A pipette charges in a bench stand whose sprung contacts touch it on both flanks. Design the contact on the pipette's side; each instrument has two, so 6,000 a year.

Measure from the outer end of the plastic collar that carries it. The collar is ABS, about 5.6 mm across, with a through hole of 2.48 mm, 3.3 mm long. The stand expects a round head 4.5 mm in diameter, with its face 2 mm outside the collar. A lead with an outside diameter of 0.8 mm joins the contact at its inner end and runs on into the housing; its other end is still free when the contact is fitted. ABS softens near 100 °C, so no soldering can be done once the contact is in place.

It carries about 0.3 A at 5 V, is touched several times a day, and is wiped with 70% ethanol. It must not turn dull or work loose.

A headed pin does this with one piece and no fastener. I turn it from C360 brass bar, which cuts cleanly, solders well and conducts, and plate it with about 3 µm of nickel and then hard gold, so that the contact face stays bright under ethanol and wear. Straight on brass, gold would turn dull as zinc and copper creep through it.

The head is Ø4.5 and 2 mm high, which puts its face where the stand expects it. Its shoulder stops against the collar, so the depth sets itself. A 0.5 mm chamfer leads the stand's spring onto the face, which is Ø3.5.

The shank is Ø2.4, a gap of 0.08 mm across the hole, and is set in epoxy. At 4.5 mm long it comes out 1.2 mm beyond the plastic. The lead is soldered to its end first, threaded through the hole, and the stud is pushed in after it with epoxy on its shank, so the ABS never sees the iron. A 0.3 mm chamfer starts the shank in the hole.

A press fit wouldn't do: a moulded hole varies by about ±0.05 mm, so a Ø2.5 shank would sit anywhere from 0.03 mm loose to 0.07 mm tight, and the tight end strains the ABS by 2.9%, where ethanol cracks it. At Ø2.4 the gap runs from 0.03 to 0.13 mm, and the epoxy fills it without strain. Epoxy grips gold poorly, so a groove 1 mm wide and 0.2 mm deep, halfway along the hole, keys the stud in. The epoxy sets at room temperature, while a strip of tape holds the head against the collar.

The model, in OpenSCAD:

```openscad
// Charging stud. Its lead is soldered on before it is set in epoxy.

$fn = 96;

stud_head_d = 4.5;
stud_head = 2;
stud_d = 2.4;
stud_length = 4.5;
hole_length = 3.3;
groove_w = 1;  // keys the epoxy, halfway along the hole
groove_depth = 0.2;

head = stud_head_d / 2;
shank = stud_d / 2;

rotate_extrude()
    polygon([
        [0, -stud_length],
        [shank - 0.3, -stud_length],
        [shank, 0.3 - stud_length],
        [shank, -(hole_length + groove_w) / 2],
        [shank - groove_depth, -(hole_length + groove_w) / 2],
        [shank - groove_depth, -(hole_length - groove_w) / 2],
        [shank, -(hole_length - groove_w) / 2],
        [shank, 0],
        [head, 0],
        [head, stud_head - 0.5],
        [head - 0.5, stud_head],
        [0, stud_head]
    ]);
```
